The slewing body of a palletizing robot has an opening in each side, 210 × 115 mm, through which a mechanic reaches the motor and its grease points. Each needs a removable cover.

From the opening's centre:
- the seat is flat, 274 mm wide, and reaches from 91 mm below to 89 mm above, with M6 threads at ±123 and ±75 mm; under its lower edge the casting stands 4 mm proud;
- the head of a flange screw stands in front of the seat's lower edge, with 13 mm between them, and reaches up to 76 mm below the centre. It stays in place when the cover comes off.

Covers come off at every service, are dropped, kicked and put back on either side. Coarse dust and scraps must stay out; there is no pressure. 400 a year.

A flat plate covers a flat seat, so it is laser cut from 3 mm S235 and never bent. Tumbling takes the burr off, since it is handled often, and paint follows.

At 272 × 178 mm it laps the opening by about 31 mm on every side, which keeps coarse dust and scraps out without a gasket. The outline and the four holes are symmetrical, so it fits on either side and either way up.

Its lower edge, 89 mm below the centre, sits behind the flange screw's head. With 3 mm of plate, 10 mm remain in front of it. The mechanic takes out the four screws, draws the cover forward by 6 mm, lifts it clear of the head and pulls it away. Holes of 6.6 mm let the M6 screws find their threads, and the corners are rounded to 10 mm.

CAD program (CadQuery, mm):

```python
"""Turntable cover."""

import cadquery as cq


def four(x, y):
    return [(x, y), (-x, y), (-x, -y), (x, -y)]


COVER_SHEET = 3
DOOR = (272, 178)
DOOR_SCREWS = four(123, 75)

result = (
    cq.Workplane("XY")
    .box(*DOOR, COVER_SHEET, centered=(True, True, False))
    .edges("|Z")
    .fillet(10)
    .faces(">Z")
    .workplane(origin=(0, 0, COVER_SHEET))
    .pushPoints(DOOR_SCREWS)
    .hole(6.6)
)
```
